- Softens the end of travel when a slow carriage overruns. Two meet the housing together, under 360 N in all.
- Datum: outer face of the carriage's end plate x = 0, outwards +x; the stopper's own axis.
- Mounting: a 3.2 mm hole through 2 mm of steel and rubber, then a blind pocket 4 mm across and 5.5 mm deep. The end plate is still loose when the stopper goes in, so its back can be reached.
- It must meet the housing before anything else does: a grease nipple ends at x 5.2, and screw heads on the housing stand 3 mm proud. Opposite the nipple the housing has a recess 5.5 mm across and 2.5 mm deep, which takes its end while the stoppers are crushed.
- Neighbours at its side: the nipple's surface is 3.8 mm from the axis, a carriage screw's head 3.9 mm.
- Should give about 1 mm at that load; its length comes off the stroke.
- Grease, 0 to 50 °C. Four per module, 4,800 a year.

A one-piece rubber button needs no screw and cannot rattle loose. NBR withstands the grease, and compression moulding suits so simple a round shape.

The head is 7 mm across, 0.3 mm clear of the nipple. It stands 5.5 mm out, just beyond the nipple's 5.2 mm, so the rubber touches first and little stroke is lost. Once the rubber has given 1 mm, the nipple reaches 5.2 - 4.5 = 0.7 mm into its 2.5 mm recess and still strikes nothing. Each head takes 180 N, or 180 / 38.5 = 4.7 MPa. That calls for a hard grade, 90 Shore A. Whether it gives about 1 mm, and then bulges onto the nipple, must be tested.

Behind the head a 3.2 mm stem fills the hole, and a 3.8 mm barb locks behind the end plate. A tail 2.4 mm thick and 3 mm long goes through first, and the fitter pulls the barb through by it. Barb and tail together are 5 mm long and disappear into the 5.5 mm pocket, so nothing has to be trimmed.

The part in CadQuery (millimetres):

```python
"""Stopper. 90 Shore A. Its barb is drawn through the loose end seal by the tail."""

import cadquery as cq

EDGE = 0.5
WIPER_T, BACKING_T = 1.2, 0.8
STOP_D, STOP_L = 7, 5.5
STEM_D, BARB_D, BARB_L, PULL_D, PULL_L = 3.2, 3.8, 2, 2.4, 3


def turned(profile):
    """Solid of revolution about x from (x, diameter) corners."""
    return (
        cq.Workplane("XY")
        .polyline([(x, d / 2) for x, d in profile])
        .close()
        .revolve(360, (0, 0, 0), (1, 0, 0))
    )


neck = -(WIPER_T + BACKING_T)
tip = neck - BARB_L - PULL_L

result = turned([(tip, 0), (tip, PULL_D), (neck - BARB_L, PULL_D), (neck - EDGE, BARB_D), (neck, BARB_D), (neck, STEM_D), (0, STEM_D),
                 (0, STOP_D), (STOP_L - EDGE, STOP_D), (STOP_L, STOP_D - 2 * EDGE), (STOP_L, 0)])
```
